The forward and reverse buttons of a hand-led robot sit in the end of a control pod at the top of its tiller. This part closes that end and carries both buttons.

The pod is a steel tube of flat-oval section, 100 × 60 mm outside, 2 mm wall. Its lower flat has two 3.5 mm holes, 12 mm each side of the middle and 8 mm from the rim. The buttons are 22 mm types: hole 22.3 mm, collar 29.5 mm across, body 38 mm deep, and behind the panel a nut 26 mm over its flats. They sit side by side on the long axis.

Thumbs press them all day, and hands knock against the edge. Indoors, 5 to 40 °C. We make 300 a year and have no money for a mould.

Printing in PA12 suits 300 a year without a mould, and lets one piece be lid, plug and screw boss.

The lid matches the pod's 100 × 60 mm outline, stands 10 mm proud and has its edge rounded to 4 mm for the hands. A plug of 95.5 × 55.5 mm goes 14 mm into the tube, 0.25 mm clear all round, so it reaches past the screw holes at 8 mm.

The buttons are 32 mm apart. Their collars then clear each other by 2.5 mm, and the nuts, 30 mm over their corners, can still turn. Under them the lid is 3 mm thick.

The plug is hollow for the button bodies, but not evenly. Its walls are 4 mm at the round ends and 8 mm along the flats. The thick flat takes 2.4 mm pilot holes for 2.9 × 9.5 mm tapping screws, which bite about 7 mm after the pod's wall.

CAD program (CadQuery, mm):

```python
"""Pod cap. z = 0 is the pod's rim, z points out of the pod, and y points to its lower flat."""

import cadquery as cq

BUTTON_HOLE = 22.3
POD_W = 100
POD_H = 60
POD_T = 2
POD_CAP = 10
POD_BUTTON_X = 16
SIDES = (-1, 1)

POD_SCREWS = [(x, -8) for x in (-12, 12)]

spigot = (POD_W - 2 * POD_T - 0.5, POD_H - 2 * POD_T - 0.5)
cap = (
    cq.Workplane("XY")
    .slot2D(POD_W, POD_H)
    .extrude(POD_CAP)
    .faces(">Z")
    .edges()
    .fillet(4)
)
cap = cap.union(cq.Workplane("XY").slot2D(*spigot).extrude(-14))
cap = cap.cut(
    cq.Workplane("XY")
    .workplane(offset=POD_CAP - 3)
    .slot2D(spigot[0] - 8, spigot[1] - 16)
    .extrude(-30)
)
cap = cap.cut(
    cq.Workplane("XY")
    .workplane(offset=POD_CAP)
    .pushPoints([(s * POD_BUTTON_X, 0) for s in SIDES])
    .circle(BUTTON_HOLE / 2)
    .extrude(-4)
)
cap = cap.cut(
    cq.Workplane("XZ", origin=(0, POD_H / 2, 0))
    .pushPoints(POD_SCREWS)
    .circle(2.4 / 2)
    .extrude(12)
)

result = cap
```
